Between the steel base of a dry cabinet and the clear chamber above lies a deck that carries the chamber and its contents, less than 18 kg, and ties the base's side and rear walls together, also when someone pulls the mains plug in the rear wall. With x from the middle and y from the base's front face, in mm, the base is open over 312 × 298 from y 1; four pins at x ±153, y 55 and 245 support the deck 18 below its top, and M3 screws enter 11 below its top, at y 140 and 265 on each side and at x ±128 in the rear. The chamber is screwed on from below with 2.9 mm tapping screws at x ±125, y 60 and 240, its dryer hangs through from x −75 to 60 and y 99 to 268, and a humidity probe with a 19 mm head sits at x −100, y 80; the deck must be earthed, and 1,000 are needed yearly.

Steel DC01, 1 mm thick, is laser-cut and bent into a shallow pan that lies upside down. It can be earthed through a welded tab, with the powder coating masked there.

The flanges are 18 mm deep all round. They stiffen the thin sheet, stand on the four pins and take the screws. Evenly shared, the load on each pin is under 18 × 9.8 / 4 = 44 N. At 311.2 × 297.2 mm the deck has 0.4 mm of play on each side in the base.

The flanges have 4.2 mm holes for clinched M3 nuts, since no hand reaches a loose nut once the chamber is on. The two rear ones pass a pull on the mains plug from the rear wall into the deck.

An opening of 142 × 176 mm clears the dryer by at least 3 mm, so the deck can be fitted over it from below. A 26 mm hole clears the probe's head by 3.5 mm all round. Bends stop 3 mm short of the corners, where they would otherwise meet.

CAD program (CadQuery, mm):

```python
"""Deck, as it lies in the base: z counts up from the ground under the base's feet, and the deck's top is at z 133."""

import cadquery as cq

BASE_W, DEPTH, BASE_H, FOOT_H = 314, 300, 126, 7
SHEET, RELIEF, SEAM = 1, 3, 0.2
DECK_Z = FOOT_H + BASE_H
DECK_H, DECK_PLAY, REAR_SCREW_X = 18, 0.4, 128  # the rear screws take the pull on the mains plug
DECK_SCREW_YS, DECK_SCREW_Z = (140, 265), 122
M3_CLEAR = 3.4
M3_CLINCH = 4.2
FLOOR_SCREWS = [(x, y) for x in (-125, 125) for y in (60, 240)]
DECK_OPENING, DECK_OPENING_AT = (142, 176), (-7, 184)
PROBE = (-100, 80)


def channel(width, length, height, thickness=SHEET):
    """A strip bent to a U, with an inner radius of one thickness."""
    outer = (
        cq.Workplane("XY")
        .box(width, length, height, centered=(True, True, False))
        .edges("|Y and <Z")
        .fillet(2 * thickness)
    )
    inner = (
        cq.Workplane("XY")
        .box(width - 2 * thickness, length, height, centered=(True, True, False))
        .edges("|Y and <Z")
        .fillet(thickness)
        .translate((0, 0, thickness))
    )
    return outer.cut(inner)


def pan(width, depth, height):
    """A folded tray with relieved corners; the end walls cover the edges of the side walls."""
    sides = channel(width, depth - 2 * RELIEF, height)
    ends = channel(depth, width - 2 * RELIEF, height).rotate((0, 0, 0), (0, 0, 1), 90)
    side_walls = (
        cq.Workplane("XY")
        .workplane(offset=RELIEF)
        .rarray(width - SHEET, 1, 2, 1)
        .rect(SHEET, depth - 2 * (SHEET + SEAM))
        .extrude(height - RELIEF)
    )
    end_walls = (
        cq.Workplane("XY")
        .workplane(offset=RELIEF)
        .rarray(1, depth - SHEET, 1, 2)
        .rect(width, SHEET)
        .extrude(height - RELIEF)
    )
    return sides.union(ends).union(side_walls).union(end_walls)


inset = 2 * (SHEET + DECK_PLAY)
deck = (
    pan(BASE_W - inset, DEPTH - inset, DECK_H)
    .rotate((0, 0, 0), (1, 0, 0), 180)
    .translate((0, DEPTH / 2, DECK_Z))
)

top = cq.Workplane("XY", origin=(0, 0, DECK_Z))
opening = top.center(*DECK_OPENING_AT).rect(*DECK_OPENING).extrude(-SHEET).edges("|Z").fillet(5)
probe_hole = top.pushPoints([PROBE]).circle(13).extrude(-SHEET)
floor_holes = top.pushPoints(FLOOR_SCREWS).circle(M3_CLEAR / 2).extrude(-SHEET)

side_holes = (
    cq.Workplane("YZ")
    .pushPoints([(y, DECK_SCREW_Z) for y in DECK_SCREW_YS])
    .circle(M3_CLINCH / 2)
    .extrude(BASE_W, both=True)
)
rear_holes = (
    cq.Workplane("XZ", origin=(0, DEPTH, DECK_SCREW_Z))
    .rarray(2 * REAR_SCREW_X, 1, 2, 1)
    .circle(M3_CLINCH / 2)
    .extrude(inset)
)

result = deck.cut(opening).cut(probe_hole).cut(floor_holes).cut(side_holes).cut(rear_holes)
```
